This fixed post carries the turning output of a camera servo. Heights run from its mounting face, angles anticlockwise as seen from the tip.

The host's four M2 screws enter that face 2 to 2.3 mm deep at 45°, 135°, 225° and 315°. Its 2 mm pins stand at 202.5° (locating) and 22.5°. Four countersunk M1.6 screws pass through at 0°, 100°, 180° and 270°. All lie on a 10.6 mm radius. The M1.6 screws clamp a board at 2.5 mm and a ring at 3.5 to 4.4 mm, whose 12 mm bore needs centring.

Two 10 × 15 × 4 bearings, inner rings 11.4 across, start at 4.7 and 11.4 mm. A 0.3 mm shim and a 0.6 mm circlip (groove 9.5 across) follow. A bracket passes at 17.2 mm.

Wires need an 8 mm bore. Loads: 102 N sideways at 17.2 mm, 19 N axially, 32 N on the circlip. Room across: 29 mm. Yearly: 10,000.

Apart from the flange's holes, everything here is round and coaxial, so I turn it from free-cutting brass C360. Journal, pilot and board seat come from one chucking, which keeps the bearings square to the board.

The flange is 27 mm across and 2.5 mm thick, enough for five turns of M2 thread. The countersinks are 4.2 mm wide, so the M1.6 heads stay below the mounting face. One pin gets a round seat and the other a radial slot, so their spacing need not be exact.

An 11.96 mm pilot centres the clamped ring. Its end is chamfered down to 11.2 mm, so the shoulder touches only the 11.4 mm inner ring. The journal is 9.99 mm, and the bearings slide on. At the shoulder, 102 × 12.5 = 1,275 N mm bends a tube of 10 over 8 mm: 22 MPa. The collar beyond the circlip groove sees about 2 MPa in shear.

The tip ends at 16.9 mm, 0.3 mm short of the bracket. A 1 mm radius at the flange end spares the wires.

CAD program (build123d, mm):

```python
"""Spindle, modelled from its mounting face; HEIGHT and the names ending in _Z count from 1.3 mm below that face."""

import math
from build123d import *

HEIGHT = 18.5
BORE_D = 8
EDGE = 0.2  # broken edges
LEAD_IN = 0.3
MOUNT_SQUARE = 15
HOLE_R = MOUNT_SQUARE / math.sqrt(2)
MOUNT_D = 2
MOUNT_ANGLES = (45, 135, 225, 315)
SCREW_ANGLES = (0, 100, 180, 270)
SCREW_CLEAR_D = 1.8
DOWEL_D, DOWEL_TRAVEL = 2, 0.6  # a seat and a radial slot for ISO 2338 pins
FLANGE_DOWEL_ANGLE = 202.5
MOUTH = 0.1  # chamfer of tapped and reamed holes
BOARD_Z = 3.8
FLANGE_D, FLANGE_T = 27, 2.5
TIP_SINK = 0.3  # the tip stays under the output face, clear of the load's bracket
SPINDLE_Z = BOARD_Z - FLANGE_T
SPINDLE_L = HEIGHT - TIP_SINK - SPINDLE_Z
SINK_D = 4.2
BORE_MOUTH_R = 1  # spares the camera's wires
PILOT_D, PILOT_PLAY = 12, 0.04  # centres the clamped ring
SHOULDER_D = 11.2  # bears on the inner ring only
JOURNAL_PLAY = 0.01  # g5, dry: the rotor lifts off once the circlip is out
GROOVE_D, GROOVE_W, COLLAR_L = 9.5, 0.7, 0.6  # for an AV 10 circlip; the collar is DIN 471's and shears at 3 kN
CLIP_T = 0.6
CLIP_Z = HEIGHT - TIP_SINK - COLLAR_L - CLIP_T
SHIM_T = 0.3
BEARING_ID = 10
BEARING_W = 4
WAVE_FITTED = 1.9
LEDGE_T = 0.8
UPPER_BEARING_Z = CLIP_Z - SHIM_T - BEARING_W
LEDGE_Z = UPPER_BEARING_Z - WAVE_FITTED - LEDGE_T
LOWER_BEARING_Z = LEDGE_Z - BEARING_W
ON_FLOOR = (Align.CENTER, Align.CENTER, Align.MIN)


def polar(r, angle, z=0):
    return r * math.cos(math.radians(angle)), r * math.sin(math.radians(angle)), z


def pattern(angles, z=0, r=HOLE_R):
    return [polar(r, angle, z) for angle in angles]


def rims(part, *circles):
    """The round edges about the axis with these (diameter, z)."""
    return [e for e in part.edges().filter_by(GeomType.CIRCLE) for d, z in circles if abs(2 * e.radius - d) < 1e-3 and (e.arc_center - Vector(0, 0, z)).length < 1e-3]


def mounting_holes(face, dowel_angle, depth):
    """What a mounting face loses for the host's bracket: four M2 holes, a dowel seat and a slot opposite."""
    with BuildPart() as holes:
        for angle, d in [*((angle, MOUNT_D) for angle in MOUNT_ANGLES), (dowel_angle, DOWEL_D)]:
            with Locations(Plane(polar(HOLE_R, angle, face.origin.Z), z_dir=face.z_dir)):
                Cylinder(d / 2, depth, align=ON_FLOOR)
                Cone(d / 2 + MOUTH, d / 2, MOUTH, align=ON_FLOOR)
        with BuildSketch(Plane(polar(-HOLE_R, dowel_angle, face.origin.Z), x_dir=polar(1, dowel_angle), z_dir=face.z_dir)):
            SlotCenterToCenter(DOWEL_TRAVEL, DOWEL_D)
        extrude(amount=depth)
    return holes.part


pilot_d, journal_d, shoulder = PILOT_D - PILOT_PLAY, BEARING_ID - JOURNAL_PLAY, LOWER_BEARING_Z - SPINDLE_Z
holes = mounting_holes(Plane.XY, FLANGE_DOWEL_ANGLE, FLANGE_T)
with BuildPart() as spindle:
    for d, length in ((FLANGE_D, FLANGE_T), (pilot_d, shoulder), (journal_d, SPINDLE_L)):
        Cylinder(d / 2, length, align=ON_FLOOR)
    Cylinder(BORE_D / 2, SPINDLE_L, align=ON_FLOOR, mode=Mode.SUBTRACT)
    with BuildSketch(Plane.XY.offset(SPINDLE_L - COLLAR_L)):
        Circle(BEARING_ID / 2)
        Circle(GROOVE_D / 2, mode=Mode.SUBTRACT)
    extrude(amount=-GROOVE_W, mode=Mode.SUBTRACT)
    chamfer(rims(spindle, (FLANGE_D, 0), (FLANGE_D, FLANGE_T), (BORE_D, SPINDLE_L)), EDGE)
    chamfer(rims(spindle, (pilot_d, shoulder)), (pilot_d - SHOULDER_D) / 2)
    chamfer(rims(spindle, (journal_d, SPINDLE_L)), LEAD_IN)
    fillet(rims(spindle, (BORE_D, 0)), BORE_MOUTH_R)
    add(holes, mode=Mode.SUBTRACT)
    with Locations(*(Plane(at, z_dir=(0, 0, -1)) for at in pattern(SCREW_ANGLES))):
        CounterSinkHole(SCREW_CLEAR_D / 2, SINK_D / 2, FLANGE_T, counter_sink_angle=90)

result = spindle.part
```
